Design the piece that holds a 98 g battery pack, 37 × 68 × 19 mm, flat on a 2 mm steel floor inside a display stand, and that also carries the charger board. From the pack's centre, the floor has two 3.4 mm holes at ±23 mm across its width. The board is 40 × 22 × 1.6 mm with two holes 33 mm apart. It lies 22 mm along the pack from the centre, level, with at least 4 mm free beneath it for solder joints. A switch passes over the middle of the pack, so up to 10 mm along the pack either way from its centre, nothing may stand higher than 26 mm above the floor. The stand is carried about by hand. Yearly need: 500.

Five hundred hidden pieces with posts pointing both ways don't repay a mould, so I print this in PA12 powder, which needs no supports.

Two straps cross over the pack, 24 mm wide over its width and 10 mm wide over its length. Both are 1.8 mm thick, with 0.2 mm of play at the pack's sides. They top out at 20.8 mm, well under the switch. Two 7 mm posts beside the pack take 2.9 mm thread-forming screws from below the floor. Their holes are 9 mm deep, for the 7.5 mm of a 9.5 mm screw that passes the steel.

A cross arm on top carries two posts for the board, 4.5 mm high. Their pilot holes stop 0.9 mm above the pack, so a closed skin stays between screw and cell.

The part in CadQuery (millimetres):

```python
"""Battery clamp."""

import cadquery as cq

PILOT = {2.2: 1.8, 2.9: 2.3}  # for thread-forming screws in plastics
PACK, CLAMP_T, CLAMP_SCREW = (37, 68, 19), 1.8, 23  # two 18650 cells
CHARGER_AT = (0, -22, 25.3)
CHARGER_SCREW = 16.5


def block(width, length, start, end, at=(0, 0)):
    return (
        cq.Workplane("XY", origin=(*at, start))
        .rect(width, length)
        .extrude(end - start)
    )


def both(size):
    return [(-size, 0), (size, 0)]


x, y, height = PACK[0] / 2 + 0.2, PACK[1] / 2 + 0.2, PACK[2] + CLAMP_T
clamp = (
    block(2 * (x + CLAMP_T), 24, 0, height)
    .union(block(10, 2 * (y + CLAMP_T), 0, height))
    .union(block(2 * (CHARGER_SCREW + 3), 8, PACK[2], height, at=CHARGER_AT[:2]))
    .cut(block(2 * x, 2 * y, 0, PACK[2]))
)
clamp = (
    clamp.copyWorkplane(cq.Workplane("XY"))
    .pushPoints(both(CLAMP_SCREW))
    .circle(7 / 2)
    .extrude(10.5)
    .pushPoints(both(CLAMP_SCREW))
    .circle(PILOT[2.9] / 2)
    .cutBlind(9)
)
clamp = (
    clamp.copyWorkplane(cq.Workplane("XY", origin=CHARGER_AT))
    .pushPoints(both(CHARGER_SCREW))
    .circle(5.2 / 2)
    .extrude(height - CHARGER_AT[2])
    .pushPoints(both(CHARGER_SCREW))
    .circle(PILOT[2.2] / 2)
    .cutBlind(-5.4)
)

result = clamp
```
